- Shows on the front of a switchgear panel how the switch's blades lie: closed, open or earthed. It must be driven directly by the main shaft.
- Datum: the shaft's axis, on the fascia's front face; depths run to the rear.
- The shaft's nose is 12 mm across with two flats 9 mm apart. It ends at depth 5. A crank on the shaft has its front face at depth 20.
- Seen from the front, the blades lie 30° anticlockwise from the direction of the flats.
- The fascia is 3 mm thick, with a 45 mm hole. Marks beside the hole, 4 mm wide, start 24 mm from the axis.
- Motion: springs throw the shaft through 60° steps, and stops end each step sharply.
- The indicator must not be easy to pull off from outside.
- Dusty, unheated room; flame-retardant parts only.
- 1,800 a year; a mould has to pay back within three years.

An indicator fixed on the shaft itself can't disagree with it, so disc and hub are one piece with no linkage. It is moulded in black PC-ABS V0, which is flame retardant; three years give 5,400 pieces to carry the small mould.

The disc is 44 mm across and 3 mm thick. It fills the fascia's hole flush with 0.5 mm of gap, so fingers find no edge to pull.

A groove across the face, 4 x 40 mm and 0.5 mm deep, is filled with white. It is as wide as the fascia's marks and lines up with them. The hub's flats are turned so that the groove lies as the blades do.

The hub reaches back to the crank. Its socket narrows by 0.55° a side, from 12.2 mm across and 9.2 mm over the flats, so the last 4 to 5 mm of the nose wedge tight. The disc weighs only π/4 x 44² x 3 mm³ x 1.15 g/cm³ = 5 g, so the sharp stops load this grip little.

The model, in CadQuery:

```python
"""Position indicator. On the main shaft's flats; its mark lies as the blades do.
z = 0 is the fascia's front face and z points at the operator, so depths are negative."""

import math
import cadquery as cq

END_PLAY = 0.2
ROOT_R, HUB_WALL = 0.8, 1.8  # inside corners of mouldings; a hub behind a face that shows
SEAT_DRAFT = 0.55
FACE = 110  # the fascia's front, measured forward from the panel's frame, as SHUTTER_CRANK_OUT is
FASCIA_WALL = 3
INDICATOR_D = 44
TICK_W = 4
TICK_DEEP = 0.5
STEP = 60  # from closed to open, and from open to earthed
PLATE_T = 4
NOSE_D = 12
NOSE_FLATS = 9
SHUTTER_CRANK_OUT = 86


def flatted(d, flats):
    """A circle with two flats."""
    return cq.Sketch().circle(d / 2).rect(2 * d, flats, angle=STEP, mode="i")


foot = SHUTTER_CRANK_OUT + PLATE_T - FACE
seat_depth = -FASCIA_WALL - foot
hub_d, hub_flats = NOSE_D + 2 * HUB_WALL, NOSE_FLATS + 2 * HUB_WALL
narrowing = 2 * seat_depth * math.tan(math.radians(SEAT_DRAFT))

disc = (
    cq.Workplane("XY", origin=(0, 0, -FASCIA_WALL))
    .circle(INDICATOR_D / 2)
    .extrude(FASCIA_WALL)
)
hub = (
    cq.Workplane("XY", origin=(0, 0, -FASCIA_WALL))
    .placeSketch(
        flatted(hub_d, hub_flats),
        flatted(hub_d - narrowing, hub_flats - narrowing).moved(
            cq.Location(cq.Vector(0, 0, -seat_depth))
        ),
    )
    .loft()
)
# the hub's root, on the back of the disc
root = cq.selectors.BoxSelector(
    (-hub_d, -hub_d, -FASCIA_WALL - 0.1),
    (hub_d, hub_d, -FASCIA_WALL + 0.1),
    boundingbox=True,
)
disc = disc.union(hub).edges(root).fillet(ROOT_R)

tick = cq.Workplane("XY").rect(TICK_W, INDICATOR_D - 4).extrude(-TICK_DEEP)
seat = (
    cq.Workplane("XY", origin=(0, 0, foot))
    .placeSketch(flatted(NOSE_D + END_PLAY, NOSE_FLATS + END_PLAY))
    .extrude(seat_depth, taper=SEAT_DRAFT)
)
disc = disc.cut(tick).cut(seat)  # the shaft's end wedges in it

result = disc
```
